Please design the shaft that transmits a swivel motion while it slides 200 mm up and down at up to 500 mm/s. It runs dry.

Datum: the middle of its axis. Two plastic liners, each 9 mm long with a 12.06 mm square bore, turn it; between them it passes through a round 17 mm bore. It sits between two bush flanges whose faces are 146 mm above and below the datum, and it must turn freely there. A steel end piece is pressed into each end, with a spigot 8.02 mm across and 15 mm long. A 4 mm hose runs through the whole length.

In a stall it sees 2.85 N m of torque and 109 N along its axis. Quantity: 1,700 a year.

Constant section over nearly 300 mm, a square outside and a hole inside: that is a profile. Extruding and cold drawing 6063 gives finished running faces, and about 500 m a year pays for the die. Hard anodising gives the plastic liners a hard face to run on dry.

The section is 12 mm square with 1 mm corner radii. It measures 16.1 mm over the corners and clears the 17 mm bore. A fine groove runs down each face. Torque is no problem: 2,850 / (0.208 × 12³) gives 8 MPa before the bore is taken off.

The 7.5 mm bore passes the hose. Each end is reamed to 8 mm over 17 mm, which leaves 2 mm beyond the spigot, and chamfered so that the spigot starts straight.

The length is 291.6 mm, so 0.2 mm stays free at each flange and the shaft turns without rubbing hard at both ends.

CAD program (build123d, mm):

```python
"""Shaft. Origin: the middle of its axis."""

import math
from build123d import *

LEAD_IN = 0.5
YOKE_BUSH = (12, 14, 9, 20, 1)
RACK_L = 300
YOKE_SLOT_DEPTH = 3
YOKE_INNER = RACK_L / 2 - YOKE_SLOT_DEPTH
SQUARE, SQUARE_R = 12, 1  # cold-drawn profile, h9
SQUARE_DIAGONAL = math.sqrt(2) * (SQUARE - 2 * SQUARE_R) + 2 * SQUARE_R
GROOVE_W, GROOVE_DEPTH = 1, 0.3
SHAFT_BORE = 7.5
SHAFT_PLAY = 0.2  # at each yoke bush
SHAFT_L = 2 * (YOKE_INNER - YOKE_BUSH[4] - SHAFT_PLAY)
SEAT_D, SEAT_L = 8, 17
HANGING = (Align.CENTER, Align.CENTER, Align.MAX)
FLIP = Rot(180, 0, 0)
ENDS = (Location(), FLIP)


def circles(part, diameter):
    """The circular edges of that diameter."""
    return part.edges().filter_by(GeomType.CIRCLE).filter_by(lambda e: abs(2 * e.radius - diameter) < 0.001)


def rims(part, diameter, end):
    """The lowest (0) or highest (-1) circular edges of that diameter."""
    return circles(part, diameter).group_by(Axis.Z)[end]


def chamfered_bar(diameter, length):
    """What the lathe leaves of a profile whose ends it chamfers."""
    with BuildPart() as bar:
        Cylinder(diameter / 2 + LEAD_IN, length)
        chamfer(bar.edges().filter_by(GeomType.CIRCLE), 2 * LEAD_IN)
    return bar.part


def shaft_section():
    with BuildSketch() as section:
        RectangleRounded(SQUARE, SQUARE, SQUARE_R)
        with PolarLocations(SQUARE / 2, 4):
            Polygon((-GROOVE_DEPTH, 0), (GROOVE_DEPTH, -GROOVE_W), (GROOVE_DEPTH, GROOVE_W), align=None, mode=Mode.SUBTRACT)
        Circle(SHAFT_BORE / 2, mode=Mode.SUBTRACT)
    return section.sketch


section, bar = shaft_section(), chamfered_bar(SQUARE_DIAGONAL, SHAFT_L)
with BuildPart() as shaft:
    extrude(section, amount=SHAFT_L / 2, both=True)
    add(bar, mode=Mode.INTERSECT)
    with Locations(*[end * Pos(0, 0, SHAFT_L / 2) for end in ENDS]):
        Cylinder(SEAT_D / 2, SEAT_L, align=HANGING, mode=Mode.SUBTRACT)
    chamfer(rims(shaft, SEAT_D, 0) + rims(shaft, SEAT_D, -1), LEAD_IN)

result = shaft.part
```
